Twelve magnets in a small outrunner motor need a ring round them that closes their magnetic circuit and holds them at 60,000 rpm. From the shoulder of the motor's end cap, the cap's 14.58 mm spigot fills the first 2 mm and the magnets the next 5 mm; each magnet is 2.7 mm wide, about 1.1 mm thick and 0.11 g, its outer arc is 14.56 mm across, and its gap field is about 1.2 T. Fixed wires pass 9.4 mm from the shoulder, every gram slows the craft's response, and 6,000 rings a year run in open air.

The ring must be magnetic, so it is mild steel, turned and bored from tube in one chucking and lacquered against rust. The 14.6 mm bore slips over spigot and magnets with room for a film of glue. At the spigot that room is only 0.01 mm a side, which a coat of lacquer would fill, so the bore is masked when the ring is lacquered, and the glue is spread over all of it to keep out rust.

It is 7.7 mm long: 0.7 mm past the magnets, and 1.7 mm short of the wires.

The wall is 0.5 mm, a compromise. Half a magnet's flux, 1.2 T x 1.35 x 5 mm, crosses a section of 0.5 x 7.7 mm, which makes 2.1 T. The steel is saturated and some flux leaks. But the ring weighs 1.4 g as it is, and each further 0.1 mm adds about 0.3 g to the rotor.

Strength is no problem. Each magnet pulls outwards with 29 N, which puts about 15 MPa of hoop stress in the ring, and its own mass adds 18 MPa.

The part in FreeCAD (millimetres):

```python
"""Rotor flux ring. z starts at the motor's mounting face and rises to the cap's shoulder, at CAP_SEAT_Z."""

import FreeCAD as App
import Part
from FreeCAD import Vector

BELL_D, BELL_BORE, BELL_Z, BELL_H = 15.6, 14.6, 3.9, 7.7
CAP_SEAT_Z = BELL_Z + BELL_H
LEAD_IN = 0.15


def turned(points):
    """The half section (radius, z) of a round piece."""
    corners = [Vector(r, 0, z) for r, z in points]
    return Part.Face(Part.makePolygon(corners + corners[:1]))


def make_flux_ring():
    section = turned([
        (BELL_BORE / 2, BELL_Z),
        (BELL_D / 2 - 0.2, BELL_Z),
        (BELL_D / 2, BELL_Z + 0.2),
        (BELL_D / 2, CAP_SEAT_Z),
        (BELL_BORE / 2 + LEAD_IN, CAP_SEAT_Z),
        (BELL_BORE / 2, CAP_SEAT_Z - LEAD_IN),
    ])
    return section.revolve(Vector(0, 0, 0), Vector(0, 0, 1), 360)


result = make_flux_ring()
Part.show(result)
```
